- Job: a fixed stub on which a robot's bell crank swings.
- Datum: z = 0 on the floor of a counterbore in the iron arm, 38 mm across and 5 deep. From there a 30 mm H6 bore runs outward to z = 39. The stub goes in from the counterbore's side.
- In the counterbore's mouth a screw head of 7 mm spins on the axis, down to 2 mm above its floor.
- Crank: a lip seal for a 30 mm shaft, from z = 41.5 to 48.5. Then two taper roller bearings of 25 mm bore, back to back, from z = 49 to 64 and 68 to 83. Their inner rings are clamped from the free end.
- Loads: 4.1 kN in the plane z = 20 and 4.6 kN at z = 36, both across the axis; count them as in line, to be safe.
- Swings slowly, greased. 300 a year.

Both pulls reach the stub through the bearings, so it bends most under the first one, at about z = 51. The moment there is 4.1 × 31 + 4.6 × 15 = 196 N m. On 25 mm that is 128 MPa, which heat-treated 42CrMo4 carries with room to spare. I turn it from bar and grind the seats.

The 30 mm part is 0.05 over size and goes into its bore chilled. It runs on to z = 49, so one ground diameter serves as press fit and seal track, and its end is the shoulder for the first bearing.

A grinding wheel can't make a sharp inner corner: what it would leave at z = 0 and z = 49 could hold the head off its floor and the first bearing off its shoulder. So each ground diameter has an undercut at that corner, 2.5 wide and 0.3 deep, with a radius of 0.6. On the face this radius ends 0.3 outside the ground diameter, and the 0.6 chamfers at the bore's mouth and on the bearing's ring clear it. The undercut leaves 24.4 mm beside the first bearing's shoulder, and 137 MPa. The radius there raises it about 2.2 times, to some 300 MPa, and the pulls come back with every move, so fatigue decides. Even if they reversed each time, the steel would bear about 0.4 of its tensile strength of at least 900, or 360 MPa.

A head of 36 × 4 stops the stub at the right depth. A recess of 12 right through the head's thickness lets the spinning screw pass.

The 25 mm journal is 0.02 over size and ends at 82.5, half a millimetre inside the last bearing. An M8 thread, 18 deep, then clamps the rings and not the shaft's own end.

The model, in CadQuery:

```python
"""Crank shaft."""

import math
import cadquery as cq

DRILL_POINT = 140
PITCH = {3: 0.5, 4: 0.7, 5: 0.8, 6: 1, 8: 1.25, 10: 1.5, 12: 1.75, 14: 2}
TAP_DRILL = {3: 2.5, 4: 3.3, 5: 4.2, 6: 5, 8: 6.8, 10: 8.5, 12: 10.2, 14: 12}
J3_GEAR_FACE = 54
CRANK_SEAL = (30, 52)
J3_SEAT_Y = -24
J3_FACE_Y = J3_SEAT_Y - J3_GEAR_FACE
CRANK_SHOULDER_Y = -132
CRANK_LAND = 4
CRANK_BEARING_BORE, CRANK_BEARING_WIDTH = 25, 15  # ISO 355
SHAFT_HEAD = (36, 4)
CONE_PRESS = 0.02
CUP_Y = (CRANK_SHOULDER_Y - CRANK_BEARING_WIDTH, CRANK_SHOULDER_Y - CRANK_BEARING_WIDTH - CRANK_LAND)
CRANK_BEARING_Y = CUP_Y[1] - CRANK_BEARING_WIDTH

STUB_HEAD_SINK_DEPTH = SHAFT_HEAD[1] + 1
STUB_Y = J3_FACE_Y - STUB_HEAD_SINK_DEPTH
BREAK = 0.5
UNDERCUT = (2.5, 0.3, 0.6)  # where a ground diameter meets a face: width, depth, radius


def undercut(r, z):
    """Three corners in place of the one where a ground seat of that radius meets the face at z; it runs out at 15 degrees."""
    width, depth, _ = UNDERCUT
    return [(r - depth, z), (r - depth, z + width - depth / math.tan(math.radians(15))), (r, z + width)]


def undercut_floor(r, z):
    """Selects the two corners at the bottom of an undercut."""
    width, depth, _ = UNDERCUT
    return cq.selectors.BoxSelector((r - depth - 0.1, z - 0.1, -1), (r - depth + 0.1, z + width - 0.1, 1))


STUB_SHOULDER = STUB_Y - CRANK_SHOULDER_Y  # from under the head
STUB_L = STUB_Y - CRANK_BEARING_Y - 0.5
STUB_PRESS = 0.05  # in an H6 bore; the shaft goes in chilled
STUB_TAP = (8, 18)  # diameter, depth
STUB_RECESS = (12, SHAFT_HEAD[1])  # clears the screw in the end of J3's input gear


def tap_tool(d, depth):
    """A tapped hole down from z = 0, with its core drilled deeper."""
    r, core = d / 2, TAP_DRILL[d] / 2
    floor = -(depth + 3 * PITCH[d])
    tip = floor - core / math.tan(math.radians(DRILL_POINT / 2))
    return (
        cq.Workplane("XZ")
        .polyline([(0, 0), (r, 0), (r, -depth), (core, -depth), (core, floor), (0, tip)])
        .close()
        .revolve(360, (0, 0, 0), (0, 1, 0))
    )


def make_crank_shaft():
    head, seat, journal = SHAFT_HEAD[0] / 2, (CRANK_SEAL[0] + STUB_PRESS) / 2, (CRANK_BEARING_BORE + CONE_PRESS) / 2
    profile = [
        (0, -SHAFT_HEAD[1]),
        (head - BREAK, -SHAFT_HEAD[1]),
        (head, -SHAFT_HEAD[1] + BREAK),
        (head, 0),
        *undercut(seat, 0),
        (seat, STUB_SHOULDER - BREAK),
        (seat - BREAK, STUB_SHOULDER),
        *undercut(journal, STUB_SHOULDER),
        (journal, STUB_L - BREAK),
        (journal - BREAK, STUB_L),
        (0, STUB_L),
    ]
    section = (
        cq.Sketch()
        .polygon([*profile, profile[0]])
        .vertices(undercut_floor(seat, 0) + undercut_floor(journal, STUB_SHOULDER))
        .fillet(UNDERCUT[2])
        .reset()
    )
    shaft = cq.Workplane("XZ").placeSketch(section).revolve(360, (0, 0, 0), (0, 1, 0))
    recess = (
        cq.Workplane("XY", origin=(0, 0, -SHAFT_HEAD[1]))
        .circle(STUB_RECESS[0] / 2)
        .extrude(STUB_RECESS[1])
    )
    return shaft.cut(tap_tool(*STUB_TAP).translate((0, 0, STUB_L))).cut(recess)


result = make_crank_shaft()
```
